- Body of a worm gearbox and front of its 63 mm motor. Datum: output axis z; motor axis at y = 34, z = 0, motor toward -x.
- Bracket: three M6, 50.8 circle, at 90/210/330°, faces z = 39.2.
- Output bushes, 13 outside, flanges 16 x 1.5 outward: z 6.5-16.5 and 28.4-38.4.
- Wheel 61.6 x 12 at z = 0, entering from -z; worm 11.8.
- Tip bush 8 and pad: x 20.3 to 26.3. Bearing 24 x 6 from x = -26.1.
- Brush plate: feet at x = -34.1, pilot 27.3, two M3 at radius 16.3.
- Can: end x = -37.1, bore 58 x 4; 2 mm pin at radius 29.2, +y.
- M4 tie screws: (y, z) = (41, 24.5), (27, -24.5); M3 on their line.
- Grommet hole 7.5: (37.5, -21.6).
- Cover: M3 at (x, y) = (5, 47.3), (±27.6, -25.7), gasket 1 thick from z = -11.
- Loads: 340 N along worm, both ways; 294 N across shaft, z = 58.2.
- 50,000 yearly.

The seats for the worm and the output must stay in line under reversing thrust, so gearbox and motor front are one piece. At 50,000 a year that is a die casting in A380. The die opens along z, and a slide along the motor axis forms the inside of the flange.

The face wall is 2.5 mm. The wheel room has a radius of 31.5 mm at its floor, 0.7 mm outside the wheel. The seats for pilot, bearing and tip bush get smaller toward the nose, so they can be bored from the motor side. The bearing rests on a 1.5 mm shoulder, which takes the thrust toward the nose.

The hub stops 0.8 mm below the three bosses, so the bracket rests on the bosses alone. Ribs tie the bosses to the hub against the chain pull. Each boss is cored from behind to avoid a thick lump, which leaves 2.8 mm under the drill's point.

Three 5.3 mm seats, 1 mm high, stop the cover and set the gasket's thickness.

The part in CadQuery (millimetres):

```python
"""Gear housing."""

import math
import cadquery as cq

LENGTH, WIDTH, DEPTH = 166.6, 101, 70.7
CAN_D = 63
CAN_L = 85
CAN_SEAT_D = 58
FLANGE_T = 6
CAP_T = 6
CAP_BOSS_H = 3
DRAFT, CORE_DRAFT, WALL = 1.5, 2, 2.5
SLOPE, CORE_SLOPE = math.tan(math.radians(DRAFT)), math.tan(math.radians(CORE_DRAFT))
LEAD_IN, EDGE_BREAK = 0.5, 0.3
CENTRES = 34
LIP_R, LIP_T, LIP_W = WIDTH - CENTRES - CAN_D / 2, 2, 1
CHAMBER_R, CHAMBER_EDGE = 34, 2.3
ROOM_R, LAND_R = 31.5, 34  # the cover lies on a land of 2 or more all round the wheel's room
FACE_Z, BACK_Z = 11, -11
FLOOR_Z = FACE_Z - WALL
TUNNEL_R, TUNNEL_END, NOSE_R, NOSE_END, END_EDGE = 11, 22.5, 6.3, 28.7, 2
NECK_R, LUG_R, LUG_REACH = 16.3, 4, 15.2
BOSS_Z, BOSS_D, BOSS_CIRCLE, BOSS_ANGLES = DEPTH - CAN_D / 2, 13, 50.8, (90, 210, 330)
BOSS_THREAD, BOSS_DRILL = 12, 16
BOSS_CORE_D, BOSS_CORE_Z = 7.5, 19.5
HUB_D, HUB_Z, HUB_INNER_Z = 21, 38.4, 8
RING_W, RING_Z, PAD_D, ROOT_R = 2.2, 15, 6, 0.6
RIB_T, RIB_Z, BRACE_Z, BRACE_ANGLE, GUSSET_ANGLES, GUSSET_FOOT, GUSSET_EDGE = 2.4, 29, 22.5, 150, (30, 270), 20, 1
FIN_T, FIN_R, SEAM_W, SEAM_H = 2.6, 26.5, 1, 0.15
WEB_Y, TUNNEL_FOOT = 2, 6
EAR_W, EAR_Z, EAR_EDGE, EAR_ANGLE, EAR_R, EAR_ARC, TOP_EAR_X, TOP_EAR_Y = 15, -3, 1.5, 41, 40.5, 40.8, 1, 50.3
EAR_HOLE_IN, EAR_HOLE_ASIDE, EAR_WELL_D, EAR_WELL = 3, 4, 3.6, 1
EARS = [  # the middle of each ear's outer edge, with y outward; the side that its screw is on
    (cq.Location((TOP_EAR_X, TOP_EAR_Y, 0)), 1),
    (cq.Location((0, 0, 0), (0, 0, 1), 180 - EAR_ANGLE) * cq.Location((0, EAR_R, 0)), 1),
    (cq.Location((0, 0, 0), (0, 0, 1), 180 + EAR_ANGLE) * cq.Location((0, EAR_R, 0)), -1),
]
COVER_SCREWS = [(place * cq.Location((side * EAR_HOLE_ASIDE, -EAR_HOLE_IN, 0))).toTuple()[0][:2] for place, side in EARS]
AT_BOSS = LENGTH - LIP_R
AT_END = AT_BOSS - CAP_BOSS_H
AT_CAP = AT_END - CAP_T
AT_CAN = AT_CAP - CAN_L
AT_FLANGE = AT_CAN - FLANGE_T
AT_NECK = 23.5
AT_TUNNEL = 20.5
AT_FLOOR = AT_FLANGE + 3
FLANGE_SLOPE, FLANGE_EDGE = math.tan(math.radians(0.6)), 1.5
SPIGOT_D, SPIGOT_BORE, SPIGOT_L = CAN_SEAT_D - 0.05, 54, 3
TIE_R = 25.5
TIE_ANGLE = 16
TIE_HOLE = 4.5
TIE_BOSS_D = 8
PIN_D = 2
PIN_L = 6
PIN_R = 29.2
PIN_ANGLE = 270 - TIE_ANGLE
PIN_DEPTH = PIN_L - SPIGOT_L
BACKING_D, BACKING_H, BACKING_ANGLE = 10, 1, 50  # thickens the flange where it is relieved for the cover
TIES = [(TIE_R, 0), (-TIE_R, 0)]
LUGS = [(NECK_R, 0), (-NECK_R, 0)]
LUG_THREAD = 7.5
LUG_DRILL = 8.7
MOTOR = cq.Plane(
    origin=(0, CENTRES, 0),
    xDir=(0, -math.sin(math.radians(TIE_ANGLE)), -math.cos(math.radians(TIE_ANGLE))),
    normal=(-1, 0, 0),
)
GROMMET_Y = CENTRES + 3.5
GROMMET_Z = -21.6
GROMMET_HOLE = 7.5
GROMMET = MOTOR.toLocalCoords(cq.Vector(0, GROMMET_Y, GROMMET_Z)).toTuple()[:2]
MAIN_BEARING = (12, 24, 6)
BUSH, BUSH_FLANGE = (10, 13, 10), (16, 1.5)  # ISO 2795
TIP_BUSH = (5, 8, 5)
BUSH_RECESS_D, SHOULDER_D = 16.5, 21
NOSE_FLOOR = 26.3
AT_MAIN = AT_FLOOR - 8
NECK_PASSAGE = [(SHOULDER_D / 2, AT_MAIN), (SHOULDER_D / 2 - 0.1, AT_MAIN - 0.8), (7.8, AT_MAIN - 1.3), (7.6, AT_TUNNEL - 1)]
PILOT_SEAT_D = 27.5
PILOT_SEAT = 1.2
COVER_T = 1.2
GASKET_FITTED = 1
COVER_GAP = 0.3
COVER_SEAT_D = 5.3  # the screws draw the cover on three cast seats, which set the gasket's squeeze
COVER_Z = BACK_Z - GASKET_FITTED - COVER_T


def polar(r, degrees):
    return r * math.cos(math.radians(degrees)), r * math.sin(math.radians(degrees))


def off_axis(point):
    return math.hypot(point.x, point.y)


def around(r, angles):
    """Places on a circle about z, each turned to its angle."""
    return [cq.Location((0, 0, 0), (0, 0, 1), angle) * cq.Location((r, 0, 0)) for angle in angles]


def placed(body, *places):
    """Copies of a body at those places."""
    return cq.Workplane("XY").newObject([body.val().moved(place) for place in places])


def kept(body, origin, normal):
    """What of a body lies on the side of a plane to which the normal points."""
    return body.intersect(cq.Workplane(cq.Plane(origin=origin, normal=normal)).rect(400, 400).extrude(400))


def half_section(points, rounds=()):
    """A profile of (radius, z) points to revolve about z; rounds: (index of a corner, radius)."""
    section = cq.Sketch().polygon([*points, points[0]])
    for index, radius in rounds:
        corner = cq.selectors.NearestToPointSelector((*points[index], 0))
        section = section.reset().vertices(corner).fillet(radius)
    return cq.Workplane("XZ").placeSketch(section.reset())


def turned(points, rounds=()):
    return half_section(points, rounds).revolve(360, (0, 0, 0), (0, 1, 0))


def tapped_hole(d, pitch, thread, drill):
    """A blind tapped hole from z = 0 downward, with its countersink and the drill's point."""
    r, core = d / 2, (d - pitch) / 2
    return turned([(0, 1), (r + 0.2, 1), (r + 0.2, 0), (r, -0.2), (r, -thread), (core, -thread), (core, -drill), (0, -drill - 0.36 * core)])


def arch(r, back, x0, x1, foot=None):
    """A drafted U about the worm's axis, open toward z = back, from x0 to x1; foot: the y to which its lower side is carried."""
    wide = r / math.cos(math.radians(DRAFT)) - back * SLOPE
    side, rise = polar(r, DRAFT)
    outline = cq.Workplane("YZ", origin=(x0 - 2, 0, 0)).moveTo(CENTRES + side, rise)
    if foot is None:
        outline = outline.threePointArc((CENTRES, r), (CENTRES - side, rise)).lineTo(CENTRES - wide, back)
    else:
        y, z = polar(r, (90 + DRAFT) / 2)
        outline = outline.threePointArc((CENTRES + y, z), (CENTRES, r)).lineTo(foot, r).lineTo(foot, back)
    body = outline.lineTo(CENTRES + wide, back).close().extrude(x1 - x0 + 4)
    body = kept(body, (x1, 0, 0), (-1, 0, -SLOPE))
    return kept(body, (x0, 0, 0), (1, 0, -SLOPE))


def rounded_end(body, radius):
    """Rounds the edges of an arch's end at +x, except that of its back."""
    return body.faces(">X").edges("not <Z").fillet(radius)


def rib(outline, thickness, rounds=()):
    """A drafted rib along x with that side view of (x, z) points, thickness wide at its top."""
    top, low = max(z for _, z in outline), min(z for _, z in outline)
    root = thickness / 2 + (top - low) * SLOPE
    body = half_section(outline, rounds).extrude(2 * (root + 1)).translate((0, root + 1, 0))
    for side in (1, -1):
        body = kept(body, (0, side * root, low), (0, -side, -SLOPE))
    return body


def post(d, low, top):
    """A drafted round post, d across at its top."""
    return turned([(0, low), (d / 2 + (top - low) * SLOPE, low), (d / 2, top), (0, top)])


def gusset():
    """A rib that falls from the hub to the ring with a rounded back, and runs on over the ring to the rim."""
    hub, low = HUB_D / 2, FACE_Z - 2
    run, thickness = (GUSSET_FOOT - hub) / (RIB_Z - RING_Z), RIB_T - 0.2
    body = rib([(hub - 1, low), (hub + (RIB_Z - low) * run, low), (hub - 1, RIB_Z + 1 / run)], thickness - 2 * SLOPE / run)
    body = body.edges().sort(lambda e: e.Length())[-2:].fillet(GUSSET_EDGE)
    return body.union(
        rib([(hub - 1, low), (CHAMBER_R - 0.2, low), (CHAMBER_R - 0.5, RING_Z), (hub - 1, RING_Z)], thickness + 2 * (RIB_Z - RING_Z) * SLOPE, [(2, 4.5)])
    )


def lug():
    """A screw lug on the front of the neck, in the gearbox's frame, about y = 0."""
    return rounded_end(arch(LUG_R, -8, -AT_FLANGE - 1, -AT_NECK - 0.5), 1).translate((0, -CENTRES, LUG_REACH))


def motor_flange():
    """Neck, flange and spigot, about the motor's axis; the flange's face is drafted both ways from the parting."""
    rim, spigot, end = CAN_D / 2, SPIGOT_D / 2, AT_CAN + SPIGOT_L
    body = turned([(0, AT_FLANGE - 1), (rim, AT_FLANGE - 1), (rim, AT_CAN), (spigot, AT_CAN), (spigot, end), (0, end)])
    for side in (1, -1):
        body = kept(body, (0, 0, AT_FLANGE), (*polar(side * FLANGE_SLOPE, -TIE_ANGLE), 1))
    body = body.edges("not %LINE").filter(lambda e: e.Center().z < AT_FLANGE + 1).fillet(FLANGE_EDGE)
    return body.union(turned([(0, AT_NECK - 0.5), (NECK_R, AT_NECK + 0.2), (NECK_R, AT_FLOOR), (0, AT_FLOOR)], [(1, FLANGE_EDGE)]))


def ear(curved):
    """An ear from z = 0 up; the outer edge of the two lower ears is an arc about the output axis."""
    x = EAR_W / 2
    if curved:
        top, corner = EAR_ARC - EAR_R, math.sqrt(EAR_ARC**2 - x**2) - EAR_R
        outline = cq.Sketch().arc((-x, corner), (0, top), (x, corner))
    else:
        top = 0
        outline = cq.Sketch().segment((-x, top), (x, top))
    outline = outline.segment((x, top - 8)).segment((-x, top - 8)).close().assemble()
    outline = outline.reset().vertices().fillet(EAR_EDGE).reset()
    return cq.Workplane("XY").placeSketch(outline).extrude(EAR_Z - BACK_Z, taper=DRAFT)


def housing_skin():
    """The housing's outside as one solid."""
    # wheel chamber, worm tunnel and nose
    back_r = CHAMBER_R + (FACE_Z - BACK_Z) * SLOPE
    body = turned([(0, BACK_Z), (back_r, BACK_Z), (CHAMBER_R, FACE_Z), (0, FACE_Z)])
    body = body.union(arch(TUNNEL_R, BACK_Z, -AT_CAN - SPIGOT_L, TUNNEL_END, foot=TUNNEL_FOOT))

    def at_chamber_wall(edge):
        middle = edge.positionAt(0.5)
        return abs(middle.z) < 1 and middle.y > 1 and abs(off_axis(middle) - CHAMBER_R) < 1

    body = body.edges().filter(at_chamber_wall).fillet(1)
    body = body.faces(">Z").edges().sort(lambda e: e.positionAt(0.5).y)[0].fillet(CHAMBER_EDGE)
    body = kept(body, (-LIP_R, 0, 0), (1, 0, 0))
    body = body.union(rounded_end(arch(NOSE_R, BACK_Z, TUNNEL_END - 3, NOSE_END), END_EDGE))

    # lip and ears for the cover
    lip_h = TUNNEL_R + LIP_W + 3
    lip = (
        cq.Workplane("XY")
        .box(AT_NECK + 2 + TUNNEL_END + LIP_W + 0.2, lip_h, LIP_T, centered=False)
        .edges("|Z")
        .fillet(2.5)
        .translate((-AT_NECK - 2, CENTRES + TUNNEL_R + LIP_W + 0.2 - lip_h, BACK_Z))
        .union(cq.Workplane("XY", origin=(0, 0, BACK_Z)).circle(LIP_R).extrude(LIP_T))
    )
    body = body.union(lip)
    for k, (place, _) in enumerate(EARS):
        body = body.union(placed(ear(curved=k > 0), place * cq.Location((0, 0, BACK_Z))))
    wells = [cq.Location((x, y, EAR_Z + 1), (1, 0, 0), 180) for x, y in COVER_SCREWS]
    body = body.cut(placed(post(EAR_WELL_D, 0, EAR_WELL + 1), *wells))
    seats = [cq.Location((x, y, BACK_Z), (1, 0, 0), 180) for x, y in COVER_SCREWS]
    body = body.union(placed(post(COVER_SEAT_D, 0, GASKET_FITTED), *seats))

    # neck and motor flange, with the web, fin and lugs that tie them in
    body = body.union(placed(motor_flange(), cq.Location(MOTOR)))
    web = (
        cq.Workplane("XZ", origin=(0, WEB_Y, 0))
        .polyline([(-LIP_R - 0.1, BACK_Z), (-LIP_R - 0.4, 0), (-LIP_R + 1.5, FACE_Z - 3), (-AT_FLANGE, FACE_Z), (-AT_NECK, FACE_Z), (-AT_NECK, BACK_Z)])
        .close()
        .extrude(-2 * WEB_Y)
    )
    body = body.union(web)
    fin = (
        cq.Workplane("XY", origin=(0, 0, -FIN_T / 2))
        .polyline([(-AT_FLANGE - 1, CENTRES + NECK_R - 2), (-AT_NECK - 2, CENTRES + NECK_R - 2), (-AT_NECK - 2, CENTRES + NECK_R - 0.2), (-AT_FLANGE - 1, CENTRES + FIN_R + 1)])
        .close()
        .extrude(FIN_T)
    )
    body = body.union(fin)
    rim_y = CENTRES + CAN_D / 2
    seam = (  # the die's seam across the flange's rim
        cq.Workplane("YZ", origin=(-AT_CAN, 0, 0))
        .polyline([(rim_y + SEAM_H, 0), (rim_y - SEAM_H, SEAM_W), (rim_y - SEAM_H, -SEAM_W)])
        .close()
        .extrude(FLANGE_T - FLANGE_EDGE - 0.1)
    )
    body = body.union(seam)
    aside = polar(NECK_R, TIE_ANGLE)[1]
    body = body.union(placed(lug(), cq.Location((0, CENTRES + aside, 0)), cq.Location((0, CENTRES - aside, 0), (1, 0, 0), 180)))

    # a blend where the neck and its lugs meet the flange
    def at_flange_face(edge):
        middle = edge.positionAt(0.5)
        return -AT_FLANGE - 0.4 <= middle.x <= -AT_FLANGE and math.hypot(middle.y - CENTRES, middle.z) < TIE_R

    body = body.edges("%ELLIPSE").filter(at_flange_face).fillet(ROOT_R)

    # flange and neck are relieved behind the back face, so that the cover's land runs on past them
    relief = LAND_R + COVER_GAP
    body = body.cut(turned([(0, BACK_Z), (relief, BACK_Z), (relief + (CAN_D / 2 + BACK_Z) * SLOPE, -CAN_D / 2), (0, -CAN_D / 2)]))

    # hub, bosses, ring and ribs on the face
    body = body.union(post(HUB_D, FACE_Z - 1, HUB_Z))
    body = body.union(placed(post(BOSS_D, FACE_Z - 1, BOSS_Z), *around(BOSS_CIRCLE / 2, BOSS_ANGLES)))
    inner, outer, lean = (BOSS_CIRCLE - RING_W) / 2, (BOSS_CIRCLE + RING_W) / 2, (RING_Z - FACE_Z + 1) * CORE_SLOPE
    body = body.union(turned([(inner - lean, FACE_Z - 1), (outer + lean, FACE_Z - 1), (outer, RING_Z), (inner, RING_Z)]))
    body = body.union(placed(post(PAD_D, FACE_Z - 1, RING_Z), *around(BOSS_CIRCLE / 2, range(0, 360, 60))))
    boss_rib = rib([(HUB_D / 2 - 1, FACE_Z - 1), (BOSS_CIRCLE / 2 - 4, FACE_Z - 1), (BOSS_CIRCLE / 2 - 4, RIB_Z), (HUB_D / 2 - 1, RIB_Z)], RIB_T)
    body = body.union(placed(boss_rib, *around(0, BOSS_ANGLES)))
    for place in around(0, GUSSET_ANGLES):
        body = body.union(placed(gusset(), place))
    reach = (AT_FLANGE + 1.6) / abs(polar(1, BRACE_ANGLE)[0])
    brace = rib([(HUB_D / 2 - 1, FACE_Z - 1), (reach, FACE_Z - 1), (reach, BRACE_Z), (HUB_D / 2 - 1, BRACE_Z)], RIB_T)
    body = body.union(placed(brace, *around(0, [BRACE_ANGLE])))

    # blends at the roots: all round the pockets inside the ring, and along the ring's outside
    fields = body.faces("|Z").filter(lambda f: abs(f.Center().z - FACE_Z) < 0.01).vals()
    roots = [
        e
        for f in fields
        for e in f.Edges()
        if off_axis(f.Center()) < inner or e.geomType() == "CIRCLE" and off_axis(e.positionAt(0.5)) < CHAMBER_R - CHAMBER_EDGE - 0.2
    ]
    return body.newObject(roots).fillet(ROOT_R)


def housing_room():
    """What the die's core forms behind the face: wheel room, worm tunnel and the hollows under bosses and ears."""
    behind = -CAN_D / 2 - 2
    seat = HUB_D / 2 - (FLOOR_Z - HUB_INNER_Z)
    points = [(0, behind), (ROOM_R + (FLOOR_Z - behind) * SLOPE, behind), (ROOM_R, FLOOR_Z), (HUB_D / 2, FLOOR_Z), (seat, HUB_INNER_Z), (0, HUB_INNER_Z)]
    body = turned(points, [(2, 1)])
    body = body.union(arch(FLOOR_Z, behind, -AT_TUNNEL, TUNNEL_END - WALL, foot=CENTRES / 2))
    boss_core = turned([(0, FLOOR_Z - 1), (BOSS_CORE_D / 2, FLOOR_Z - 1), (BOSS_CORE_D / 2 - 0.6, BOSS_CORE_Z), (0, BOSS_CORE_Z)], [(2, 1.5)])
    body = body.union(placed(boss_core, *around(BOSS_CIRCLE / 2, BOSS_ANGLES)))
    ear_core = turned([(0, -2), (1.9, -2), (1.5, 5.5), (0, 5.5)], [(2, 1)])
    return body.union(placed(ear_core, *[place * cq.Location((-side * 2.8, -3.8, BACK_Z)) for place, side in EARS]))


def flange_room():
    """What the die's slide forms inside the flange, about the motor's axis."""
    floor, end = AT_FLOOR, AT_CAN + SPIGOT_L + 1
    body = turned([(0, floor), (SPIGOT_BORE / 2, floor), (SPIGOT_BORE / 2 + (end - floor) * CORE_SLOPE, end), (0, end)], [(1, 0.8)])
    body = body.cut(placed(post(TIE_BOSS_D - 0.6, floor - 1, end + 1), *[cq.Location((x, y, 0)) for x, y in TIES]))
    return body.cut(placed(post(BACKING_D, floor - 1, floor + BACKING_H), cq.Location((*polar(SPIGOT_BORE / 2, BACKING_ANGLE), 0))))


part = housing_skin()
# the rims of the faced bosses and hub are broken
part = part.edges("%CIRCLE").filter(lambda e: e.Center().z > HUB_Z - 0.01).chamfer(EDGE_BREAK)
part = part.cut(housing_room())
part = part.cut(placed(flange_room(), cq.Location(MOTOR)))

# seats of the brush plate's pilot, of the 6901 bearing, and of the tip bush in the nose
pilot, mouth, r, tip = PILOT_SEAT_D / 2, AT_FLOOR - PILOT_SEAT, MAIN_BEARING[1] / 2, TIP_BUSH[1] / 2
seats = turned([(0, AT_FLOOR + 1), (pilot, AT_FLOOR + 1), (pilot, mouth), (r + LEAD_IN, mouth), (r, mouth - LEAD_IN), (r, AT_MAIN), *NECK_PASSAGE,
                (tip, AT_TUNNEL - 1), (tip, -NOSE_FLOOR), (0, -NOSE_FLOOR)])
part = part.cut(placed(seats, cq.Location(MOTOR)))
end, r = AT_CAN + SPIGOT_L, SPIGOT_D / 2
lead_in = turned([(r - LEAD_IN - 1, end + 1), (r + 1, end + 1), (r + 1, end - LEAD_IN - 1)])
part = part.cut(placed(lead_in, cq.Location(MOTOR)))

part = part.cut(placed(tapped_hole(3, 0.5, LUG_THREAD, LUG_DRILL), *[cq.Location(MOTOR) * cq.Location((x, y, AT_FLOOR)) for x, y in LUGS]))
part = part.cut(
    cq.Workplane(MOTOR)
    .workplane(offset=AT_FLANGE - 0.5)
    .pushPoints(TIES)
    .circle(TIE_HOLE / 2)
    .pushPoints([GROMMET])
    .circle(GROMMET_HOLE / 2)
    .extrude(FLANGE_T + SPIGOT_L + 1)
)
part = part.cut(
    cq.Workplane(MOTOR)
    .workplane(offset=AT_CAN - PIN_DEPTH)
    .pushPoints([polar(PIN_R, PIN_ANGLE)])
    .circle(PIN_D / 2)
    .extrude(PIN_L + 1)
)

# seats of the two output bushes
r, recess = BUSH[1] / 2, HUB_Z - BUSH_FLANGE[1]
part = part.cut(
    turned([(0, HUB_INNER_Z - 1), (r + LEAD_IN + 1, HUB_INNER_Z - 1), (r, HUB_INNER_Z + LEAD_IN), (r, recess - 0.3), (r + 0.3, recess), (BUSH_RECESS_D / 2, recess), (BUSH_RECESS_D / 2, HUB_Z + 1), (0, HUB_Z + 1)])
)
part = part.cut(placed(tapped_hole(6, 1, BOSS_THREAD, BOSS_DRILL), *[cq.Location((*polar(BOSS_CIRCLE / 2, angle), BOSS_Z)) for angle in BOSS_ANGLES]))
part = part.cut(cq.Workplane("XY", origin=(0, 0, COVER_Z)).pushPoints(COVER_SCREWS).circle(1.5).extrude(EAR_Z - COVER_Z + 2))

result = part
```
